Drives in a rack server are changed from above, with the machine running, so the lid over them has to come off without tools. We need 2,000 lids a year.

Datum: middle, front face and underside of the machine.
- The body's walls are 1.2 thick, outer faces at x ±217.8, tops at z 174. Earthing bumps stand 0.24 out of them at z 168.
- Slots in the walls at y 62, 252 and 483 take tabs up to 10 wide and 1 thick, lying at z 167 to 168. The lid slides forward about 6 mm, then lifts.
- A spring tooth each side, 4.5 wide and 0.8 thick, top at z 170.4, y 576.8 to 581.3, reaches out to x ±219 and must stop the slide.
- The lid starts at y 9.5; the next one starts at y 584.2.
- Drive carriers reach z 172.5; the rack allows z 176.5.
- Thumbs push it forward.

The lid is 1.0 mm galvanised steel, punched and folded, since this number doesn't pay for a press tool. Its top lies at z 175 to 176, so 2.5 mm stays free over the carriers, and 1.5 mm under the thumb recesses.

The skirts are 13.5 mm deep overall and run 0.2 mm off the walls. The 0.24 mm bumps therefore press on them by 0.04 mm and earth the lid.

Three tabs a side are folded inward from the skirts. They are 3.6 mm long, which takes them through the wall and 1.2 mm past its inner face, enough to sit under the slot's nose. Reliefs of 1.2 mm on both sides let each tab bend freely.

A slot of 10.8 x 2.6 mm in each skirt receives the spring tooth. Two recesses 1 mm deep, 61 mm before the rear edge, give the thumbs something to push against.

The model, in FreeCAD:

```python
"""Front cover, which slides forward and lifts off. way: the sign of y in which it slides."""

import math

import FreeCAD as App
import Part
from FreeCAD import Vector

T, R = 1, 1  # thickness, inside bend radius
B = T + R  # from an outside corner to the start of its bend
LEFT, RIGHT = -1, 1
HEIGHT, WIDTH = 176, 438
SEAM = 584
SKIRT_BOTTOM = 162.5
SKIRT_FRONT = 27
TAB_W, TAB_Z, TAB_L = 10, 167, 3.6
FRONT_TABS = (62, 252, 483)
RECESS_X, RECESS_OFF, RECESS_L, RECESS_W, RECESS_R, RECESS_H = 186, 61, 20, 18, 3, 1
CATCH_T = 0.8
CATCH_Y = 594.5
CATCH_OFF = 18
TOOTH_ROOM = 9.6
TOOTH_Z = 170.4
FRONT_Y = 9.5


def box(x0, x1, y0, y1, z0, z1):
    """A box between limits."""
    return Part.makeBox(x1 - x0, y1 - y0, z1 - z0, Vector(x0, y0, z0))


def rounded_box(half, y0, y1, z0, z1, radius):
    """A box astride x = 0, with its two long top edges rounded."""
    block = box(-half, half, y0, y1, z0, z1)
    edges = [
        e
        for e in block.Edges
        if e.CenterOfMass.z > z1 - 0.01 and abs(e.CenterOfMass.x) > half - 0.01
    ]
    return block.makeFillet(radius, edges)


SIDES = (LEFT, RIGHT)


def recesses(way):
    return [(s * RECESS_X, SEAM + way * RECESS_OFF) for s in SIDES]


way = -1

y0, y1, tabs = SKIRT_FRONT, SEAM - 0.2, FRONT_TABS
x = WIDTH / 2

# top and skirts, bent from one sheet
cover = rounded_box(x, y0, y1, SKIRT_BOTTOM, HEIGHT, B)
inside = rounded_box(x - T, y0, y1, SKIRT_BOTTOM, HEIGHT - T, R)
cover = cover.cut(inside).fuse(box(8 - x, x - 8, FRONT_Y, y0, HEIGHT - T, HEIGHT))

# notches around the tabs, and room for the catch teeth
notch_top = TAB_Z + B + 0.6
for y in tabs:
    cover = cover.cut(box(-x, x, y - TAB_W / 2 - 1.2, y + TAB_W / 2 + 1.2, SKIRT_BOTTOM, notch_top))
room_y, room_z = CATCH_Y + way * CATCH_OFF, TOOTH_Z - CATCH_T / 2
room_w, room_h = TOOTH_ROOM + 1.2, 2.6
cover = cover.cut(
    box(-x, x, room_y - room_w / 2, room_y + room_w / 2, room_z - room_h / 2, room_z + room_h / 2)
)

# tabs, bent inwards
for y in tabs:
    start = y - TAB_W / 2
    bend = Vector(x - B, start, TAB_Z + B)  # centre of the bend
    middle = Vector(math.sqrt(0.5), 0, -math.sqrt(0.5))
    a = Vector(x, start, notch_top)
    b = Vector(x, start, TAB_Z + B)
    c = Vector(x - B, start, TAB_Z)
    d = Vector(x - TAB_L, start, TAB_Z)
    e = Vector(x - TAB_L, start, TAB_Z + T)
    f = Vector(x - B, start, TAB_Z + T)
    g = Vector(x - T, start, TAB_Z + B)
    h = Vector(x - T, start, notch_top)
    profile = Part.Wire(
        [
            Part.LineSegment(a, b).toShape(),
            Part.Arc(b, bend + middle * B, c).toShape(),
            Part.LineSegment(c, d).toShape(),
            Part.LineSegment(d, e).toShape(),
            Part.LineSegment(e, f).toShape(),
            Part.Arc(f, bend + middle * R, g).toShape(),
            Part.LineSegment(g, h).toShape(),
            Part.LineSegment(h, a).toShape(),
        ]
    )
    tab = Part.Face(profile).extrude(Vector(0, TAB_W, 0))
    cover = cover.fuse(tab).fuse(tab.mirror(Vector(0, 0, 0), Vector(1, 0, 0)))
cover = cover.removeSplitter()

# thumb recesses
length, width = RECESS_L + 2 * RECESS_H, RECESS_W + 2 * RECESS_H
bottom = HEIGHT - T - RECESS_H
for u, v in recesses(way):
    # the dish reaches half a thickness above its sloping rim
    dish = box(
        u - length / 2, u + length / 2, v - width / 2, v + width / 2, bottom, HEIGHT - T / 2
    )
    corners = [e for e in dish.Edges if abs(e.Vertexes[0].Z - e.Vertexes[1].Z) > 0.01]
    dish = dish.makeFillet(RECESS_R + RECESS_H, corners)
    rim = [e for e in dish.Edges if e.CenterOfMass.z < bottom + 0.01]
    dish = dish.makeChamfer(RECESS_H, rim)
    cover = cover.fuse(dish).cut(dish.translated(Vector(0, 0, T)))

result = cover.removeSplitter()
Part.show(result)
```
